- Fixed ballast, low in the flooded rear of a robot carp. A stack sets the coarse balance: at least 350 g in all, in steps under 80 g.
- It hangs on the aft face of an upright bulkhead with two M4 threads, 48 mm apart on a level line. Datum: the middle between them.
- Above: a cable whose underside is 9.5 mm over the datum.
- Below: the inside of a soft rubber skin, 33 mm under the datum on the centreline at the stack's rear end and rising toward the flanks.
- Two M4 cap screws of the hatch, about 21 mm to each side and 27 mm under the datum, must come out with the stack in place.
- Aft: 25 mm of room, screw heads included.
- Always wet with fresh water. Five fish a year.

Weight low down in little room, always wet: stainless 316 sheet, cut by laser, needs no coating and no tooling. Steps call for several equal plates rather than one block.

Each plate is 3 mm thick, 80 mm wide and about 39 mm high on the centreline. With its notches it weighs about 65 g, so six give some 390 g in a stack of 18 mm. With 4 mm screw heads that makes 22 mm of the 25 available.

The top edge is straight and lies 7 mm over the datum, 2.5 mm under the cable. The lower edge follows the body 1 mm inside the skin. Two notches, 10 mm wide and open downward, let the hatch screws and their key pass.

The skin slides and folds here, so the outline's outer corners are rounded to 2 or 3 mm, and the plates are tumbled. The 4.8 mm holes let six plates line up on M4 screws.

CAD program (CadQuery, mm):

```python
"""Keel plate. The sketch's x is the fish's y, to its right, and the sketch's y is the fish's z, up; the thickness runs aft from z = 0.

The origin lies 54 mm straight above the brief's datum, so the two screw holes are at y = -54."""

import math
import cadquery as cq

LENGTH = 800
BODY = [
    (7, 25, -60, -10, -35, 2.3, 2.3),
    (12, 32, -65, -1, -32, 2.4, 2.4),
    (20, 39, -68, 9, -29, 2.5, 2.4),
    (34, 48, -70, 25, -24, 2.6, 2.4),
    (60, 59, -75, 46, -18, 2.6, 2.4),
    (100, 70, -83, 68, -15, 2.4, 2.4),
    (160, 79, -92, 89, -14, 2.1, 2.4),
    (220, 82, -98, 103, -12, 2.0, 2.4),
    (278, 83, -100, 110, -7, 2.0, 2.4),
    (360, 77, -94, 108, 0, 2.1, 2.3),
    (440, 64, -78, 97, 6, 2.1, 2.3),
    (510, 49, -60, 82, 10, 2.2, 2.3),
    (570, 36, -48, 68, 10, 2.3, 2.3),
    (630, 21, -38, 58, 10, 2.3, 2.3),
    (660, 10, -37, 57, 10, 2.3, 2.3),
    (686, 3, -39, 59, 10, 2.3, 2.3),
]
SKIN = 2.8
HULL_END_X = 356
SCREW_LINE = 10.5
HATCH_SCREWS = 12
BULKHEAD_THICK = 12
BULKHEAD_END_X = HULL_END_X + BULKHEAD_THICK
ACCESS_WIDE = 10  # notches for the hatch screws and their key
KEEL_TOP, KEEL_WIDE, KEEL_THICK, KEEL_PLATES, KEEL_HOLE_D, KEEL_SCREWS = -47, 80, 3, 6, 4.8, [(-24, -54), (24, -54)]
KEEL_END_X = BULKHEAD_END_X + KEEL_PLATES * KEEL_THICK
SIDES = (-1, 1)
STATIONS = [r[0] for r in BODY]
RATES = [[(v - u) / (b[0] - a[0]) for u, v in zip(a, b)] for a, b in zip(BODY, BODY[1:])]
SLOPES = [RATES[0], *([2 * p * q / (p + q) if p * q > 0 else 0 for p, q in zip(a, b)] for a, b in zip(RATES, RATES[1:])), RATES[-1]]


def span(stops, x):
    """The number of the gap between stops in which x lies."""
    return min(max(sum(stop <= x for stop in stops) - 1, 0), len(stops) - 2)


def row(x):
    """The body's sizes at x, on smooth curves through its rows."""
    k = span(STATIONS, x)
    step = STATIONS[k + 1] - STATIONS[k]
    t = (x - STATIONS[k]) / step
    return [(1 + 2 * t) * (1 - t) ** 2 * a + t * (1 - t) ** 2 * step * p + t * t * (3 - 2 * t) * b + t * t * (t - 1) * step * q
            for a, b, p, q in zip(BODY[k], BODY[k + 1], SLOPES[k], SLOPES[k + 1])][1:]


def flank(x, under=0):
    """Points (y, z) down the right flank at x, so far under the surface, and the length run up to each."""
    sizes = row(x)
    leans = [math.hypot(1, (b - a) / 4) for a, b in zip(row(x - 2), row(x + 2))]
    half, belly, back = (size - way * under * lean for size, lean, way in zip(sizes, leans, (1, -1, 1)))
    widest, above, below = sizes[3:]
    points = []
    for k in range(241):
        s, c = math.sin(k * math.pi / 240), math.cos(k * math.pi / 240)
        n, high = (above, back - widest) if c > 0 else (below, widest - belly)
        r = (abs(s) ** n + abs(c) ** n) ** (-1 / n)
        points.append((half * r * s, widest + high * r * c))
    run = [0]
    for a, b in zip(points, points[1:]):
        run.append(run[-1] + math.dist(a, b))
    return points, run


def spot(x, share, under=0):
    """The point (y, z) on the right flank at x; share runs from 0 on the back to 1 on the belly."""
    points, run = flank(x, under)
    k = span(run, share * run[-1])
    t = (share * run[-1] - run[k]) / (run[k + 1] - run[k])
    return cq.Vector(*(a + (b - a) * t for a, b in zip(points[k], points[k + 1])))


def oval(x, under):
    """The section at x as a wire of tangent arcs, y to the right and z up: the outline of a plate."""
    arcs = []
    for k in range(12):
        a, b = (spot(x, (k + t) / 12, under) for t in (0, 1))
        u, v = (spot(x, min((k + t) / 12 + 0.004, 1), under) - spot(x, max((k + t) / 12 - 0.004, 0), under) for t in (0, 1))
        u = cq.Vector(1, 0) if k == 0 else u.normalized()
        v = cq.Vector(-1, 0) if k == 11 else v.normalized()
        corner = a + u * ((b - a).cross(v).z / u.cross(v).z)
        sides = (b - corner).Length, (a - corner).Length, (b - a).Length
        knee = (a * sides[0] + b * sides[1] + corner * sides[2]) * (1 / sum(sides))
        arcs += [cq.Edge.makeTangentArc(a, u, knee), cq.Edge.makeTangentArc(b, v * -1, knee)]
    return cq.Wire.assembleEdges(arcs + [arc.mirror("YZ") for arc in arcs])


HATCH_HOLES = [(side * round(p.x, 1), round(p.y, 1)) for side in SIDES
               for p in (spot(HULL_END_X, (k + 0.5) * 2 / HATCH_SCREWS, SCREW_LINE) for k in range(HATCH_SCREWS // 2))]


def access_flutes():
    """From each hatch screw out through the flank."""
    ways = cq.Workplane("XY")
    for y, z in HATCH_HOLES:
        middle = cq.Vector(y, z) + cq.Vector(y, z).normalized() * (SCREW_LINE / 2)
        ways = ways.moveTo(middle.x, middle.y).slot2D(SCREW_LINE + ACCESS_WIDE, ACCESS_WIDE, math.degrees(math.atan2(z, y)))
    return ways.extrude(KEEL_THICK)


def keel_outline():
    """The plate's outline, on its aft face."""
    below_top = (
        cq.Workplane("XY", origin=(0, KEEL_TOP - LENGTH / 2, 0))
        .rect(KEEL_WIDE, LENGTH)
        .extrude(KEEL_THICK)
        .edges("|Z")
        .fillet(3)
    )
    blank = (
        cq.Workplane("XY")
        .add(oval(KEEL_END_X, SKIN + 1))
        .toPending()
        .extrude(KEEL_THICK)
        .intersect(below_top)
        .cut(access_flutes())
    )
    outline = blank.faces(">Z").val().outerWire()
    return outline.offset2D(-2)[0].offset2D(2)[0]  # rounds every corner that the skin could meet


result = (
    cq.Workplane("XY")
    .add(keel_outline())
    .toPending()
    .extrude(-KEEL_THICK)
    .pushPoints(KEEL_SCREWS)
    .circle(KEEL_HOLE_D / 2)
    .cutThruAll()
)
```
